This piece keeps four contact pins of a 480 V plug from pulling out, and forms the visible face round them. Datum: rear face; angles from the earth pin.

- Pins on a 25 mm circle, 90° apart: earth 8 mm, phases 6 mm. Their 11 mm shoulders lie 4 mm behind the datum, in pockets 11.5 mm wide.
- Front face 8.5 mm forward, in a 49.3 mm bore.
- Carrier behind: key 2.5 mm wide, to radius 5.5, 4 high, at 45°; centre spigot 5.5 mm, 7.5 high.
- Two 2.9 mm tapping screws enter 6.5 mm from behind, radius 17.5, 45° and 225°.
- Two 3.5 mm screws from the front, radius 19, 135° and 315°; heads 6.7 mm wide, 2.9 high, not to stand proud.
- Pull: 150 N on any pin.
- Surface path from phase pin to screw head: 10 mm.
- The earth pin must fit its own position only.
- 30,000 a year.

The 10 mm surface path settles the face. From a phase pin to the nearest screw head it is only 7.1 mm in a straight line. A groove 1.5 mm deep round each phase pin adds twice its depth and brings the path to 10.1 mm.

Four sleeves reach 4 mm back into the pockets and bear on the pins' shoulders. The earth pin leaves the narrowest ring, about 32 mm², so 150 N presses on it with under 5 MPa. The sleeves also turn the joint behind the face into a longer path.

One hole is 8.2 mm and three are 6.2 mm, so the earth pin passes in one place only. The keyway fixes that place to the carrier.

The material is BMC, compression moulded: it resists tracking and does not soften near warm pins. Notches 3 mm deep sink the screw heads. The pilot holes are wide, 2.55 mm, because a thermoset has to be cut and does not flow.

CAD program (OpenSCAD, mm):

```openscad
// Retainer.

$fn = 96;

DRAFT = 0.5;
PLAY = 0.2;
PIN_CIRCLE_R = 25 / 2;
PHASE_D = 6;
EARTH_D = 8;
EARTH_ANGLE = -60;  // the pins stand in the standard's places for 480 V
INSERT_R = 24.3;
RETAINER_T = 8.5;
PILOT_D = 5.5;
GROOVE_R = 6.3;
GROOVE_W = 1.4;
GROOVE_DEPTH = 1.5;
SLEEVE_L = 4;
CARRIER_FLANGE = 6.5;
INSERT_SCREW_R = 19;
INSERT_SCREW_ANGLE = EARTH_ANGLE + 135;
NOTCH_DEPTH = 3;
RETAINER_SCREW_R = 17.5;
LOCATOR_ANGLE = EARTH_ANGLE + 45;
// keys the retainer to the carrier
SPLINE_W = 2.5;
SPLINE_R = 5.5;
SPLINE_L = 4;
INSERT_SCREW_D = 3.5;
RETAINER_SCREW_D = 2.9;
RETAINER_SCREW_L = 13;
BARREL_D = 11;
eps = 0.01;

module polar(r, angles) {
    for (a = angles) rotate(a) translate([r, 0, 0]) children();
}

module earth_place() {
    polar(PIN_CIRCLE_R, [EARTH_ANGLE]) children();
}

module phase_places() {
    polar(PIN_CIRCLE_R, [for (i = [1:3]) EARTH_ANGLE + 90 * i]) children();
}

module insert_screw_places() {
    polar(INSERT_SCREW_R, [INSERT_SCREW_ANGLE, INSERT_SCREW_ANGLE + 180]) children();
}

module retainer_screw_places() {
    polar(RETAINER_SCREW_R, [LOCATOR_ANGLE, LOCATOR_ANGLE + 180]) children();
}

// radius r at z = 0, narrowing upwards by the taper, with an overlap below
module tapered(r, h, taper) {
    translate([0, 0, -eps])
        cylinder(h = h + eps, r1 = r + eps * tan(taper), r2 = r - h * tan(taper));
}

// puts z = 0 on the face, with z pointing into the retainer
module from_face() {
    translate([0, 0, RETAINER_T]) mirror([0, 0, 1]) children();
}

module body() {
    rotate_extrude($fn = 192)
        polygon([
            [PILOT_D / 2 + 0.1, 0],
            [INSERT_R, 0],
            [INSERT_R - 0.15, RETAINER_T],
            [PILOT_D / 2, RETAINER_T]
        ]);
}

module sleeve() {
    mirror([0, 0, 1]) tapered(BARREL_D / 2 + PLAY, SLEEVE_L, 1);
}

module pin_hole(d) {
    from_face() tapered((d + PLAY) / 2, RETAINER_T + SLEEVE_L + eps, -DRAFT);
}

module groove() {
    translate([0, 0, RETAINER_T - GROOVE_DEPTH])
        linear_extrude(GROOVE_DEPTH + eps)
            difference() {
                circle(GROOVE_R);
                circle(GROOVE_R - GROOVE_W);
            }
}

module notch() {
    from_face()
        hull()
            for (x = [0, 8]) translate([x, 0, 0]) tapered(7.4 / 2, NOTCH_DEPTH, 1);
}

// starts on the axis, inside the central hole
module spline(grow = 0) {
    l = SPLINE_R + grow;
    w = SPLINE_W + 2 * grow;
    h = SPLINE_L + 2 * grow;
    inset = h * tan(1);
    rotate(LOCATOR_ANGLE)
        translate([0, 0, -eps])
            linear_extrude(height = h + eps, scale = [(l - inset) / l, (w - 2 * inset) / w])
                translate([0, -w / 2]) square([l, w]);
}

difference() {
    union() {
        body();
        // sleeves bear on the barrels and lengthen the creepage path
        earth_place() sleeve();
        phase_places() sleeve();
    }
    earth_place() pin_hole(EARTH_D);
    phase_places() pin_hole(PHASE_D);
    phase_places() groove();  // creepage grooves
    insert_screw_places() notch();
    insert_screw_places() tapered((INSERT_SCREW_D + PLAY) / 2, RETAINER_T, -DRAFT);
    // pilot holes, wide for a thermoset
    retainer_screw_places()
        tapered(0.44 * RETAINER_SCREW_D, RETAINER_SCREW_L - CARRIER_FLANGE + 0.7, DRAFT);
    spline(PLAY);
}
```
